A robot's wrist body swings between two fork cheeks. A reducer holds it on the right; this part is its pivot on the left. A 10 mm drive shaft also runs through the pivot, from a belt pulley outside to a bevel gear inside.

Along the bend axis from the wrist's centre:
- Bevel gear's shoulder at 29 mm; pulley from 72 mm.
- Wrist body: 44 mm bore, left face at 46.5 mm, four M4 threads on a 52 mm circle.
- Fork cheek: its bearing, 60 × 78 × 10, lies from 51 to 61 mm.
- The shaft runs in two 10 × 26 × 8 bearings, and is 14 mm thick where a 14 × 26 × 6 seal must keep the gear's grease off the belt.

The part goes in from outside. Roll torque crosses the wrist as a couple and loads the cheek bearing with 1.7 kN. We build 300 robots a year.

Three fits have to share one axis: the wrist's bore, the cheek bearing and the shaft's bearings. Turning from C45 bar gives all of them, and steel holds a pressed bearing ring well. It is blackened against rust.

A 44 mm pilot, 17.5 mm long, enters the wrist and takes the 1.7 kN, so the four M4 screws only clamp. Next comes the 60 mm journal, pressed into the cheek bearing, and a 65 mm collar that stops the ring on its outer side. The screws pass through collar and journal on the 52 mm circle.

The shaft's bearings sit at the two ends, from 29 and from 57 mm, as far apart as gear and seal allow. Between them the bore narrows to 22 mm, which gives each outer ring a shoulder. A 34 mm boss holds the seal and ends at 71 mm, 1 mm short of the pulley.

CAD program (CadQuery, mm):

```python
"""Wrist trunnion."""

import cadquery as cq

LEAD_IN = 0.5
CLEAR = {3: 3.4, 4: 4.5, 5: 5.5, 6: 6.6, 8: 9, 10: 11, 12: 13.5, 16: 18}
PRESS = 0.02
BEARINGS = {"6000": (10, 26, 8), "6300": (10, 35, 11), "6812": (60, 78, 10), "6820": (100, 125, 13)}
CHEEK_BEARING = 51
WRIST_HALF = 46.5
TRUNNION_PILOT = 44
MITRE_BACK = 28
INNER_BEARING = MITRE_BACK + 1
OUTER_BEARING, TRUNNION_FACE, CROSS_SEAL, SEAL_BOSS = 57, 65, (14, 26, 6), 34  # the seal keeps the mitre gears' grease off the belt
CROSS_SEAT, CHEEK_JOURNAL = (BEARINGS["6000"][1] - 0.6 * PRESS) / 2, (BEARINGS["6812"][0] + PRESS) / 2
TRUNNION = [
    (CROSS_SEAT, INNER_BEARING),
    (TRUNNION_PILOT / 2, INNER_BEARING),
    (TRUNNION_PILOT / 2, WRIST_HALF),
    (CHEEK_JOURNAL, WRIST_HALF),
    (CHEEK_JOURNAL, CHEEK_BEARING + BEARINGS["6812"][2]),
    (32.5, CHEEK_BEARING + BEARINGS["6812"][2]),
    (32.5, TRUNNION_FACE),
    (SEAL_BOSS / 2, TRUNNION_FACE),
    (SEAL_BOSS / 2, TRUNNION_FACE + CROSS_SEAL[2]),
    (CROSS_SEAT, TRUNNION_FACE + CROSS_SEAL[2]),
    (CROSS_SEAT, OUTER_BEARING),
    (11, OUTER_BEARING),
    (11, INNER_BEARING + BEARINGS["6000"][2]),
    (CROSS_SEAT, INNER_BEARING + BEARINGS["6000"][2]),
]


def eased(profile, size=LEAD_IN):
    """A turned profile, running anticlockwise, with every square outside corner chamfered."""
    found = []
    for k, corner in enumerate(profile):
        here = cq.Vector(*corner)
        come = (here - cq.Vector(*profile[k - 1])).normalized()
        go = (cq.Vector(*profile[(k + 1) % len(profile)]) - here).normalized()
        if come.cross(go).z > 0.99:
            found += [(p.x, p.y) for p in (here - come * size, here + go * size)]
        else:
            found.append(corner)
    return found


result = (
    cq.Workplane("XZ")
    .polyline(eased(TRUNNION))
    .close()
    .revolve(360, (0, 0, 0), (0, 1, 0))
    .copyWorkplane(cq.Workplane("XY", origin=(0, 0, TRUNNION_FACE)))
    .polarArray(52 / 2, 45, 360, 4)
    .hole(CLEAR[4], TRUNNION_FACE - WRIST_HALF)
)
```
